On each driven axis of a drone's camera mount, this part closes up a pair of bearings on a hollow shaft with an M17 x 1 thread, and holds about 30 N of preload. With heights from the upper bearing's face, the shaft ends at 3.7 mm, and a sensor at 6.5 mm reads a magnetic ring that is bonded on top of this part, 20 mm outside, 13 mm inside and 1.5 mm thick, across a gap of 1 mm. The bearing's inner ring is 19.9 mm across and its outer ring must stay free. The cover leaves a bore of 24 mm for the first 2 mm. The yearly number is 300.

The ring and its gap fix the height at 4 mm, which also leaves the shaft's end 0.3 mm below the ring. I turn the nut from hexagon bar in 7075-T6, so the spanner flats come with the stock.

At 20 mm across flats its corners measure 23.1 mm, which just turns inside the 24 mm bore. Next to the M17 thread that leaves 1.5 mm of metal at the flats, enough for a preload of 30 N.

The hexagon is wider than the inner ring, so the lowest 0.5 mm is turned down to 19.8 mm. Only that collar touches the bearing, and the outer ring stays free. On top, a 0.8 mm chamfer takes off the corners and leaves a flat face wide enough for the 20 mm magnetic ring.

CAD program (CadQuery, mm):

```python
"""Joint nut."""

import math

import cadquery as cq

JOINT_SHAFT_D = 17
JOINT_NUT_T = 4
NUT_AF = 20
NUT_OUT = [
    (19.8, 0),
    (19.8, 0.5),
    (23.2, 0.5),
    (23.2, JOINT_NUT_T - 0.8),
    (23.2 - 2 * 0.8, JOINT_NUT_T),
]
NUT_IN = [(JOINT_SHAFT_D, JOINT_NUT_T), (JOINT_SHAFT_D, 0)]

# M17 x 1
nut = (
    cq.Workplane("XZ")
    .polyline([(d / 2, z) for d, z in NUT_OUT + NUT_IN])
    .close()
    .revolve(360, (0, 0), (0, 1))
)
hexagon = (
    cq.Workplane("XY")
    .polygon(6, NUT_AF / math.cos(math.radians(30)))
    .extrude(JOINT_NUT_T)
)

result = nut.intersect(hexagon)
```
